The vertical slide of a dispensing head needs a lower end stop. It attaches to the bottom end face of an upright aluminium plate, 15 mm thick and 227 mm wide. Measured forwards from that plate's back, two rubber buffers, 20 mm across with 9 mm long M6 studs, must stand 46 mm out and 50 mm to either side of the middle, under the slide's spacers. The slide itself passes down in front and begins 60 mm out. If the drive runs on at full torque, the buffers together are pressed down with 2.3 kN. The stop hangs on the end of a long arm, so weight counts. 150 a year.

It is a small shelf, loaded at its front edge and held at its back. I mill it from 12 mm aluminium, 140 mm wide and 56 mm deep, so the slide passes 4 mm in front of it.

The M6 threads for the buffers go through the full 12 mm and take the whole stud. Bending at the upright's front face is 2,300 N × 31 mm over 140 mm of width, about 21 MPa, so the plate could take far more.

Its screws are the tight point. Three M5 enter the upright's end face from below, 7.5 mm from its back, with sunk heads. The shelf pries on them: 2.3 kN × 46 / 7.5 is 14 kN, or 4.7 kN each, against about 6.4 kN at yield for stainless screws. That holds for a rare overrun, but the drive's torque should be limited near this end.

The part in FreeCAD (millimetres):

```python
"""Z foot plate."""

import FreeCAD as App
import Part
from FreeCAD import Vector

UP = Vector(0, 0, 1)
DOWN = Vector(0, 0, -1)
CLEARANCE = {3: 3.4, 4: 4.5, 5: 5.5, 6: 6.6, 8: 9, 10: 11}
COUNTERBORE = {4: (8, 4.5), 5: (10, 6), 6: (11, 6.5), 8: (14, 8.5)}


def grid(xs, ys, zs):
    return [Vector(x, y, z) for x in xs for y in ys for z in zs]


def both(v, middle=0):
    return (middle - v, middle + v)


def level(points, z):
    return [Vector(p.x, p.y, z) for p in points]


BACK_T = 15
Z_RAIL_X = 50
END_T = 12
END_W = 140
FOOT_D = 56
END_BOLTS = grid((-55, 0, 55), [BACK_T / 2], [0])
FOOT_BUFFERS = grid(both(Z_RAIL_X), [46], [0])


def drilled(shape, d, depth, points, face=UP):
    """Holes into the face that looks that way."""
    return shape.cut([Part.makeCylinder(d / 2, depth, p, face * -1) for p in points])


def tapped(shape, m, depth, points, face=UP):
    """Threads at their major diameter."""
    return drilled(shape, m, depth, points, face)


def counterbored(shape, m, depth, points, face=UP):
    shape = drilled(shape, CLEARANCE[m], depth, points, face)
    return drilled(shape, *COUNTERBORE[m], points, face)


def rounded(xs, ys, radius, depth, z=0):
    box = Part.makeBox(xs[1] - xs[0], ys[1] - ys[0], depth, Vector(xs[0], ys[0], z))
    corners = [e for e in box.Edges if e.BoundBox.ZLength > depth / 2]
    return box.makeFillet(radius, corners)


def make_z_foot_plate():
    plate = rounded(both(END_W / 2), (0, FOOT_D), 4, END_T, -END_T)
    plate = counterbored(plate, 5, END_T, level(END_BOLTS, -END_T), DOWN)
    plate = tapped(plate, 6, END_T, FOOT_BUFFERS)
    return plate


result = make_z_foot_plate()
Part.show(result)
```
